In a helicopter's swashplate a thin ball bearing, 101.6 × 120.65 × 12.7 mm, sits in a turning aluminium ring, and something must keep its outer race from leaving the open side. The race lies flush with the ring's end face, which is 136 mm across, less a 0.5 mm chamfer at the rim, and has six M4 threads on a 64 mm radius; the race's own face runs from 112 to 120.65 mm diameter, and the inner race, which doesn't turn with it, reaches 110.2 mm. The arms of the inner race's carrier pass 7.3 mm from the flush faces. Control forces push the bearing out with up to 9 kN at peak, in rain and grease, and 48 pieces a year are needed.

Race and ring are flush, so a flat washer can hold both. I laser-cut it from 4 mm stainless 304, which needs no coating in the wet.

The 115 mm bore covers 2.8 mm of the outer race all round and stays 2.4 mm clear of the inner one. The outside is 137 mm. Of the twelve 4.5 mm holes six match the threads, and six lie midway between them.

Thickness follows from the peak load. It acts about 5.1 mm inside the screw circle, and only the screws hold the washer down. With six of them, 1,500 × 5.1 N·mm at each, on the 13.3 mm of washer that works there (the 7.6 mm screw head, plus 5.1 mm on either side, less the hole), gives about 860 MPa in 2 mm sheet. That is four times the yield of 304, about 210 MPa, so such a washer would dish. Even 4 mm sheet would see about 480 MPa from bending between six screws.

So it is 4 mm thick and has twelve M4 × 12 button screws, which reach 8 mm into the ring. I ask the ring's designer for six more M4 threads, midway between the others and as deep; the washer needs all twelve. That gives about 110 MPa at the screws and 120 MPa from bending between them, and leaves 1.1 mm between the 2.2 mm screw heads and the arms. The washer levers on the edge of the ring's flat face, 3.5 mm outside the screws, so each of six screws would take about 3.7 kN, and each of twelve takes 1.8 kN.

CAD program (CadQuery, mm):

```python
"""Outer retainer."""

import cadquery as cq

CLEAR = {3: 3.4, 4: 4.5, 5: 5.5, 6: 6.6, 8: 9, 10: 11, 12: 13.5, 16: 17.5, 20: 22}

THIN_SHOULDER = 115
TURNING_RIM_D = 136
RETAINER_T = 4

result = (
    cq.Workplane("XY")
    .circle((TURNING_RIM_D + 1) / 2)
    .circle(THIN_SHOULDER / 2)
    .extrude(RETAINER_T)
    .cut(
        cq.Workplane("XY")
        .polarArray(64, 30, 360, 12)
        .circle(CLEAR[4] / 2)
        .extrude(RETAINER_T)
    )
)
```
